Twelve cables and air tubes, a loose bundle 17 mm across, run down through a robot's hollow shoulder reducer, and this part must keep them off its input shaft, which spins at up to 3,200 rpm. Heights count up from the reducer's output face. That face has a recess 44 mm wide and 4 mm deep, whose first 2 mm are filled by the spigot of the drum below; above the recess the output is open to 35 mm. The input shaft and its pulley have a 29 mm bore, start at 4.5 mm and end at 71 mm. A cable clip starts at 139 mm. The part turns with the output, ±225°, in dry air. Yearly need: 400.

The lines rub on this part as they twist, so it is acetal, which is smooth and needs no grease. It is turned from rod.

Inside the 29 mm bore, an outside of 27 mm leaves 1 mm all round to the spinning shaft. A 1.5 mm wall then gives a 24 mm bore, 3.5 mm clear round the bundle. Both ends of the bore are chamfered where the lines pass.

A flange 43.9 mm across and 1.8 mm thick lies in the 2 mm left in the recess. The drum's spigot shuts it in, so it needs no screws. A 2 mm flange would have no play there: turned slightly too thick, it would hold the drum off the output's face, and the drum's screws would slacken as the acetal creeps. The 0.2 mm of play lets the tube lean about 0.3 mm at the pulley's top, within its 1 mm gap. The tube is 76 mm long and ends at 78 mm, 7 mm above the pulley, so that the lines cannot touch the rim.

CAD program (OpenSCAD, mm):

```openscad
// Shoulder sleeve. z = 0 is the flange's underside, 2 mm above the reducer's output face.

$fn = 96;

LEAD = 0.5;  // lead-in chamfer
seat = 44;
SEAT_DEPTH = 4;  // the output's recess takes the sleeve's flange and the spigot
SPIGOT_H = 2;
SLEEVE_PLAY = 0.2;  // over the flange, so that the drum seats on the output and not on the acetal
d = 27;
bore = 24;
h = 76;

flange = seat - 0.1;
t = SEAT_DEPTH - SPIGOT_H - SLEEVE_PLAY;

// Revolves a closed profile about z, from (diameter, z) corners.
module turn_body(points) {
    rotate_extrude()
        polygon([for (p = points) [p[0] / 2, p[1]]]);
}

module sleeve() {
    turn_body([
        // outside, upward
        [flange, 0],
        [flange, t],
        [d, t],
        [d, h],
        // inside, downward
        [bore + 2 * LEAD, h],
        [bore, h - LEAD],
        [bore, LEAD],
        [bore + 2 * LEAD, 0]
    ]);
}

sleeve();
```
